- Two M8 screws hold an end stop on top of a steel box beam; this part gives them thread from inside.
- Datum: the beam's end face and the midpoint between the screws. The screws are 40 mm apart, 15 mm from the end, in 9 mm holes through a 6.35 mm wall.
- Their tips reach 10.1 mm below the wall's inner face.
- An end plate closes the beam; its inner face is 4.8 mm from the end. Long bars run past inside, 42 mm to one side of the midpoint and 48 mm to the other.
- When a carriage hits the stop unbraked, each screw is pulled with about 6.8 kN.
- No access once the end plate is welded on.
- 120 a year, two on each beam.

The wall alone would give an M8 screw 6.35 mm of thread, less than a diameter, against a 6.8 kN pull. A block of flat steel bar, 25.4 × 9.525 mm, sawn 60 mm long, gives 9.5 mm. Spread over the thread's outer cylinder the pull is 6,800/(π × 8 × 9.5) = 28 MPa.

Mild steel lets it be tacked to the beam before the end is closed. It is tapped only after that, through the beam's own holes, so a block tacked slightly off still has its threads in line.

It starts 8 mm from the beam's end, about 3 mm clear of the end plate, and runs to 33 mm. At 30 mm either side of the middle it leaves 12 mm to the nearer bar.

The part in build123d (millimetres):

```python
"""Stop backing.

The origin is midway between the screws, on the inner face of the beam's top wall, with z up.
The beam's end face is at y = -15, and +y runs into the beam.
"""

from build123d import *

BACKING_T = 9.525
BACKING_END = 8
STOP_BACKING_W = 25.4
STOP_W = 60
STOP_H = 42
STOP_SCREWS = 40
STOP_Y = 15
UP = (0, 0, 1)
UNDER = (Align.CENTER, Align.CENTER, Align.MAX)


def pair(apart, middle=0):
    return (middle - apart / 2, middle + apart / 2)


def seats(points, way=UP):
    """Places on a face that looks along way."""
    return [Plane(origin=p, z_dir=way).location for p in points]


def sunk(places, depth):
    return [p * Pos(0, 0, -depth) for p in places]


def drill(places, d, depth):
    with Locations(*places):
        Cylinder(d / 2, depth, align=UNDER, mode=Mode.SUBTRACT)


STOP_HOLES = seats([(x, 0, STOP_H) for x in pair(STOP_SCREWS)])

with BuildPart() as bar:
    with Locations((0, BACKING_END - STOP_Y + STOP_BACKING_W / 2, 0)):
        Box(STOP_W, STOP_BACKING_W, BACKING_T, align=UNDER)
    drill(sunk(STOP_HOLES, STOP_H), 8, BACKING_T)

result = bar.part
```
